The drive of a pole-mounted breaker hangs from the 3 mm steel roof of its box on four bearing plates. Design the piece between roof and plate that stiffens the roof and takes the plate's screws; 2,400 a year.

The datum is the middle of the two screws. These are M8, 80 mm apart across the box, and their ends stand 10.4 mm above the shim that lies on the plate's flange. That shim is nominally 3 mm thick; each is chosen to bring its plate's bearing in line. The flange is up to 178 mm long, and the side walls are 210 mm apart. Holes and bolt washers in the roof leave 14 mm free on either side of the screws' line.

When the breaker is closed, a plate pulls down with about 2 kN. Its upright stands 20 mm to one side of the screws' line, and its flange ends 12 mm beyond that line on the other. The roof must not be pierced, as rain stands on it.

The plate pulls 20 mm beside the screws, and its flange pries on its edge 12 mm beyond them. So the two screws hold 2 kN x 32 / 12 = 5.3 kN, and each M8 carries about 2.7 kN, or 73 MPa on its 36.6 mm². Strength is easy. What counts is enough thread without a hole in the roof.

A bar 12 mm thick takes the whole 10.4 mm of screw, 1.3 diameters, and stops it 1.6 mm short of the roof sheet. With a shim of 1.4 mm or less the screw would press on the roof, and needs a second washer under its head. Both holes are tapped M8 right through, at 40 mm either side of the middle.

The bar is 25 mm wide, inside the 28 mm that the roof's holes leave. Only 1.5 mm is left on either side, so its welds stop short of the holes and washers. It is 180 mm long, so it stiffens the roof along the whole flange, and 15 mm remain at each wall for the welding torch.

These are stock sizes of bright flat bar in mild steel. Sawing and tapping are all it needs before it is welded under the roof and coated with the box.

The part in build123d (millimetres):

```python
"""Roof bar. Stiffens the roof beside a pole and carries a bearing plate."""

from math import acos, sin, tan
from build123d import *

SIDES = (-1, 1)
ROOF_BAR_W = 25
ROOF_BAR_L = 180
ROOF_BAR_T = 12
ROOF_SCREW_Y = 40
CUT = Mode.SUBTRACT
FAR = 600


def outline(corners):
    """A face through corners (x, y) or (x, y, radius)."""
    edges, ends = [], []
    for before, here, after in zip([corners[-1], *corners], corners, [*corners[1:], corners[0]]):
        p = Vector(here[:2])
        if len(here) < 3:
            ends.append((p, p))
            continue
        a, b = (Vector(before[:2]) - p).normalized(), (Vector(after[:2]) - p).normalized()
        half = acos(a.dot(b)) / 2
        ends.append((p + a * (here[2] / tan(half)), p + b * (here[2] / tan(half))))
        edges.append(Edge.make_three_point_arc(ends[-1][0], p + (a + b).normalized() * (here[2] / sin(half) - here[2]), ends[-1][1]))
    edges += [Edge.make_line(a[1], b[0]) for a, b in zip(ends, [*ends[1:], ends[0]]) if (a[1] - b[0]).length > 1e-6]
    return Face(Wire(edges))


def oblong(x0, y0, x1, y1, r=0):
    return outline([(x, y, r) if r else (x, y) for x, y in ((x0, y0), (x1, y0), (x1, y1), (x0, y1))])


def centred(w, h, r=0):
    return oblong(-w / 2, -h / 2, w / 2, h / 2, r)


def disc(d, at=(0, 0)):
    return Pos(*at) * Face(Wire.make_circle(d / 2))


def layer(sketch, z0, z1, mode=Mode.ADD, plane=Plane.XY):
    """Extrudes a sketch between two heights over a plane."""
    extrude(plane.offset(z0) * sketch, amount=z1 - z0, dir=plane.z_dir, mode=mode)


def boss(d, z0, z1, at=(0, 0), mode=Mode.ADD, plane=Plane.XY):
    layer(disc(d, at), z0, z1, mode, plane)


def holes(d, places=((0, 0),), z0=-FAR, z1=FAR, plane=Plane.XY):
    for at in places:
        boss(d, z0, z1, at, CUT, plane)


with BuildPart() as roof_bar:
    layer(centred(ROOF_BAR_W, ROOF_BAR_L), 0, ROOF_BAR_T)
    holes(8, [(0, s * ROOF_SCREW_Y) for s in SIDES])

result = roof_bar.part
```
